This is the middle housing of a reversible 7 bar air motor (3,000 a year), in which a 65.9 mm rotor, 24.025 mm long, turns on an axis 3.5 mm from the chamber's axis toward the ports, with a 0.05 mm gap there and four vanes at 90°. From the chamber's axis, a plate on each end is held by six M5 screws at 43 mm radius, every 60° from 0°, reaching 7.5 mm in, and placed by two 5 m6 dowels at 44.5 mm, at 200° and 340° with the ports at 90°, 9 mm deep; a 0.05 mm film seals each joint, and the rotor needs 0.075 mm of total end play. Two G1/4 fittings with 19 mm sealing collars enter side by side, 64 mm apart, on faces cut with a 22 mm cutter, and everything must fit in a 115 mm square at up to 80 °C.

The rotor fixes the chamber: 65.9 + 2 × (3.5 + 0.05) gives a 73 mm bore, and 24.025 + 0.075 less two films gives 24 mm of length. Grey iron expands nearly like a steel rotor and gives the vanes a hard-wearing track. It is sand cast with a core, parted at mid-length with 2° of draft each way, then milled; faces and bore are ground.

A bridge carries both ports. It is 21 mm wide, so the 22 mm cuts run over its edges and leave flats 20.7 mm across, which still seat the 19 mm collars with 0.8 mm to spare all round. Each 9 mm throat opens into a bore slot 15 mm wide and 1.8 mm deep, which leaves 4.5 mm lands for the vanes. Seen from the rotor's axis, the slots leave 96° closed opposite the ports, more than the 90° vane pitch, so air cannot pass straight through.

The screw threads are 8.7 mm deep and leave 4 mm of iron to the bore and over 2 mm to ports and slots. The dowel holes run right through, so both plates are located from the same two holes.

CAD program (CadQuery, mm):

```python
"""Body."""

from math import cos, radians, sin, tan
import cadquery as cq

M5 = (5, 0.8, 4.2)
G14 = (13.16, 1.337, 11.8)  # ISO 228 G1/4
DOWEL_HOLE = 4.994
BODY_D, BODY_L, BODY_EDGE = 102.5, 24, 1
BORE_D = 73
DRAFT = 2
BLEND_R = 3
BRIDGE_W, BRIDGE_Y, BRIDGE_EDGE_R = 21, 49.7, 1.5
PORT_X, PORT_Y, PORT_FACE_D, PORT_MOUTH = 32, 48.5, 22, 0.8
PORT_TAP, PORT_DRILL, THROAT_D, THROAT_DEPTH = 15.5, 17.5, 9, 36  # 12 of full thread to ISO 1179
KIDNEY_D, KIDNEY_W, KIDNEY_DEPTH = 32, 15, 1.8  # port slots in the bore: their run-out, width and depth
KIDNEY_ARCS = ((-23, 47), (133, 203))  # at full depth; between their run-outs the bore is closed for 104 degrees, or 96 seen from the rotor's axis
KIDNEY_R = (BORE_D - KIDNEY_D) / 2 + KIDNEY_DEPTH
SCREW_R, SCREW_ANGLES = 43, range(0, 360, 60)
SCREW_TAP = 8.7
SCREW_DRILL = 9.9
DOWEL_R, DOWEL_ANGLES = 44.5, (200, 340)
MOUTH = 0.4  # countersink of tapped holes, a side


def polar(r, angles):
    return [(r * cos(radians(a)), r * sin(radians(a))) for a in angles]


def lean(height):
    """What the castings' draft takes off over a height."""
    return height * tan(radians(DRAFT))


def point(d):
    """Length of a 140 degree drill's point."""
    return d / 2 * tan(radians(20))


def turned(*outline):
    """The solid that an outline of (radius, z) sweeps about Z."""
    return cq.Workplane("XZ").polyline(outline).close().revolve(360, (0, 0, 0), (0, 1, 0))


def arc_slot(r, start, end, width):
    """A round-ended slot along an arc about the origin."""
    middle = (start + end) / 2
    outer = polar(r + width / 2, (start, middle, end))
    inner = polar(r - width / 2, (end, middle, start))
    return (
        cq.Workplane("XY")
        .moveTo(*outer[0])
        .threePointArc(outer[1], outer[2])
        .tangentArcPoint(inner[0], relative=False)
        .threePointArc(inner[1], inner[2])
        .tangentArcPoint(outer[0], relative=False)
        .close()
    )


def tapped(thread, tap_depth, drill_depth, mouth=MOUTH):
    """A countersunk, tapped blind hole that runs down from z = 0."""
    r, core = thread[0] / 2, thread[2] / 2
    return turned((0, 0), (r + mouth, 0), (r, -mouth), (r, -tap_depth), (core, -tap_depth),
                  (core, -drill_depth), (0, -drill_depth - point(2 * core)))


def body_blank(length):
    """The casting's outside: a ring and a bridge for both ports, drafted from the middle."""
    r = BODY_D / 2
    above = cq.Plane(origin=(0, BRIDGE_Y, 0), xDir=(1, 0, 0), normal=(0, 1, lean(1)))
    bridge = (
        cq.Workplane("XZ")
        .slot2D(2 * PORT_X + BRIDGE_W, BRIDGE_W)
        .extrude(-r)
        .cut(cq.Workplane(above).rect(2 * BODY_D, 2 * BODY_D).extrude(r))
        .faces(">Y")
        .edges()
        .fillet(BRIDGE_EDGE_R)
    )
    ring = cq.Solid.makeCone(r + lean(BODY_L), r - lean(BODY_L), 2 * BODY_L, cq.Vector(0, 0, -BODY_L))
    return (
        bridge.union(cq.Workplane(obj=ring))
        .faces("%CONE")
        .edges()
        .filter(lambda e: e.BoundingBox().ymin > BLEND_R)
        .fillet(BLEND_R)
        .intersect(cq.Workplane("XY").box(2 * BODY_D, 2 * BODY_D, length / 2, centered=(True, True, False)))
        .mirror("XY", union=True)
    )


def body_edge():
    """The V that breaks the rim's edge at a face and runs on through the bridge's blend."""
    r, z, depth = BODY_D / 2 - lean(BODY_L / 2) - BODY_EDGE, BODY_L / 2, BODY_EDGE + 0.3
    return [(r, z), (r + depth, z - depth), (r + 2 * depth, z)]


body = body_blank(BODY_L).cut(cq.Workplane("XY").circle(BORE_D / 2).extrude(BODY_L, both=True))
for arc in KIDNEY_ARCS:
    body = body.cut(arc_slot(KIDNEY_R, *arc, KIDNEY_D).extrude(KIDNEY_W / 2, both=True))

port = (
    tapped(G14, PORT_TAP, PORT_DRILL, PORT_MOUTH)
    .union(cq.Workplane("XY").circle(PORT_FACE_D / 2).extrude(BRIDGE_W))
    .union(cq.Workplane("XY").circle(THROAT_D / 2).extrude(-THROAT_DEPTH))
    .rotate((0, 0, 0), (1, 0, 0), -90)
)
for x in (-PORT_X, PORT_X):
    body = body.cut(port.translate((x, PORT_Y, 0)))

edge = turned(*body_edge())
body = body.cut(edge).cut(edge.mirror("XY"))
screw = tapped(M5, SCREW_TAP, SCREW_DRILL)
for x, y in polar(SCREW_R, SCREW_ANGLES):
    hole = screw.translate((x, y, BODY_L / 2))
    body = body.cut(hole).cut(hole.mirror("XY"))

body = body.cut(
    cq.Workplane("XY")
    .pushPoints(polar(DOWEL_R, DOWEL_ANGLES))
    .circle(DOWEL_HOLE / 2)
    .extrude(BODY_L, both=True)
)

result = body
```
